Design the nut that holds a grinding disc on the lower end of its spindle. Zero is the disc's underside, down positive. The disc is 40 mm across and 2.5 mm thick, with a 6.35 mm bore, and is clamped up against a 10 mm shoulder. The spindle has a relief groove to 1.5 mm, then an M6 × 1 thread to 12 mm.

The disc turns at up to 4,400 rpm, anticlockwise seen from below, and the thread is right-hand. If it jams, the drive slips at about 0.5 N m, and the disc must not slip before that. The fitter changes discs in the workshop with an ordinary spanner, while a bar holds the spindle. His spanner should stay away from the grit on the rim. 100 a year.

Clamping by friction is enough. Tightened with 1 N m, an M6 thread pulls with 1 / (0.2 × 0.006) = 830 N. Over the nut's face and the spindle's shoulder, at mean radii of about 5 and 4 mm and a friction of 0.15, that holds about 1.1 N m, twice the torque at which the drive slips. The nut's face counts in this because a jammed disc drags the nut tighter, not looser.

The face against the disc is a flange, 14 mm across and 3 mm thick, which spreads the load beyond the 6.35 mm bore. Behind it the body is 11 mm across, to keep the spinning mass small.

The nut is 19 mm long. It takes the whole 10.5 mm of thread, covers the spindle's end, and places the spanner flats 15 mm below the disc, away from the rim. The flats are 9 mm apart and 4 mm long.

It is turned and tapped from free-cutting steel bar, which suits a small threaded piece under light load, then blackened.

The model, in CadQuery:

```python
"""Disc nut."""

import cadquery as cq

EDGE = 0.5  # chamfer of turned edges
SPINDLE_M = 6
NUT_D = 11
DISC_NUT_L = 19
NUT_FLATS, NUT_FLAT_L = 9, 4  # for a spanner

nut = (
    cq.Workplane("XY")
    .circle((NUT_D + 3) / 2)
    .extrude(3)
    .faces("<Z or >Z")
    .edges()
    .chamfer(EDGE)
    .faces(">Z")
    .workplane()
    .circle(NUT_D / 2)
    .extrude(DISC_NUT_L - 3)
    .faces(">Z")
    .edges()
    .chamfer(EDGE)
    .faces(">Z")
    .workplane()
    .hole(SPINDLE_M)
)

flats = (
    cq.Workplane("XY", origin=(0, 0, DISC_NUT_L))
    .pushPoints([(NUT_FLATS / 2 + 1, 0), (-NUT_FLATS / 2 - 1, 0)])
    .rect(2, NUT_D)
    .extrude(-NUT_FLAT_L)
)

result = nut.cut(flats)
```
